A servo rotor is balanced in two planes by taking material off a ring at each end. The ring also closes off the ends of the magnets.

- Seat: 34.0 mm steel diameter, 3.5 mm long with a 0.5 mm chamfer at its outer end, against a 43 mm shoulder.
- Magnets lie directly beside the ring, from 21.5 to 25 mm radius. The ring must not lead their flux across.
- The rotor is pushed through a 51.6 mm stator bore.
- 5,000 rpm; rotor up to 115 °C.
- Typical correction: about 4 g mm per plane.
- 12,000 a year.

Steel beside the magnets would short their flux, so the ring is brass. C360 turns quickly from hollow bar and drills cleanly for balancing.

The bore is 33.95 mm, a 0.05 mm press fit. At 115 °C brass outgrows the steel seat by 0.027 mm, and 0.023 mm of grip remains.

The outside is 48 mm. That covers most of the magnets' height and passes the stator bore with 1.8 mm at each side. The thickness of 3 mm fills the straight part of the seat.

The ring's face is 7 mm wide. One flat-bottomed hole 4 mm across and 2 mm deep in its middle removes 0.21 g at 20.5 mm radius, or 4.4 g mm, so a typical correction takes a single hole. It needs a flat-ended drill or an end mill: the 1.2 mm point of an ordinary drill would go through the ring and into the steel shoulder. All edges are broken by 0.3 mm.

CAD program (CadQuery, mm):

```python
"""Balance ring."""

import cadquery as cq

BALANCE_FIT = 0.05
BALANCE_D = 48
BALANCE_SEAT = 34
BALANCE_T = 3
BALANCE_EDGE = 0.3
BALANCE_BORE = BALANCE_SEAT - BALANCE_FIT

result = (
    cq.Workplane("XY")
    .circle(BALANCE_D / 2)
    .circle(BALANCE_BORE / 2)
    .extrude(BALANCE_T)
    .edges("%CIRCLE")
    .chamfer(BALANCE_EDGE)
)
```
